Each arm of a toy robot is a hollow shell, closed toward the body by this piece, which is also the shoulder's bearing. Origin: shoulder axis on the arm's inner plane; y up the arm, z away from the body.

- The shell's outline runs from 14.5 mm wide at y 7 to 10.5 mm at y −45, corners 2.4 mm in radius, wall 0.25 mm. It has an inward step at z 2.4 to stop this piece. Four shell tabs fold over it at y −6 and −37.
- A fixed 1.5 mm rod passes through at the origin. The arm leans 3° in toward the body at the wrist, so the rod isn't square to the arm.
- A spring, 3.5 mm across, presses from the body's side with 5 N. A washer 4 mm across, or the rod's 3.3 mm head, bears from inside. Both need faces square to the rod.
- Inside, the hand's tang passes over this piece's edge at the wrist, where nothing may rise above z 2.9. One prong of the tang comes down and bears on the plate's inner face, z 0.25, near y −38; the plate must be flat there.
- 40,000 a year; two a robot.

What matters is the shoulder. The arm is held by friction between spring, cover and washer, and these only bear evenly on a face square to the rod. As the arm leans 3°, I raise a small boss and tilt it back by 3°. It is 4.4 mm across, just enough for the 4 mm washer on its inside, and stands about 0.4 mm out, so that the spring bears clear of the plate. The hole is 1.6 mm for a 1.5 mm rod.

The rest is a shallow tray, drawn once from 0.25 mm DC01 steel and painted. It lies 0.05 mm inside the shell's wall all round. Its own wall is 2.4 mm high and meets the shell's step, so the folded tabs clamp the tray against a stop instead of pushing it into the arm. The wall also stiffens the plate against pushes and pulls on the arm, and stays below the hand. The spring's 5 N doesn't bend the plate: it passes straight through the boss to the washer or the rod's head.

The model, in CadQuery:

```python
"""Arm cover."""

from math import radians, tan
import cadquery as cq

tin = 0.25
corner_r = 0.5  # inside radius between the tray's plate and its wall
arm_lean = 3
arm_top = 7.0
arm_l = 45.0
arm_w, wrist_w, arm_corner = 14.5, 10.5, 2.4
arm_band = 2.4
boss_d, boss_h = 4.4, 0.4
pivot_hole = 1.6
key_play = 0.05


def tray_form(corners, r, height, under=0.0, past=0.0):
    """The shallow tray that closes a shell: it sits in the band and butts on the step."""
    inset = tin + key_play + under
    return (
        cq.Workplane("XY", origin=(0, 0, under))
        .polyline(corners)
        .close()
        .offset2D(-inset, "intersection")
        .extrude(height + past - under)
        .edges("|Z")
        .fillet(r - inset)
        .faces("<Z")
        .edges()
        .fillet(corner_r + tin - under)
    )


arm_corners = [(wrist_w / 2, -arm_l), (arm_w / 2, arm_top), (-arm_w / 2, arm_top), (-wrist_w / 2, -arm_l)]
lean_plane = cq.Plane(cq.Location((0, 0, 0), (-arm_lean, 0, 0)))


def arm_cover_form(under=0.0, past=0.0):
    boss = (
        cq.Workplane(lean_plane)
        .workplane(offset=under - boss_h)
        .circle(boss_d / 2 - under * tan(radians(15)))
        .extrude(2 * boss_h, taper=-60)
    )
    return tray_form(arm_corners, arm_corner, arm_band, under, past).union(boss)


pivot = (
    cq.Workplane(lean_plane)
    .workplane(offset=-boss_h)
    .circle(pivot_hole / 2)
    .extrude(1, both=True)
)

cover = arm_cover_form().cut(arm_cover_form(tin, 1)).cut(pivot)

result = cover
```
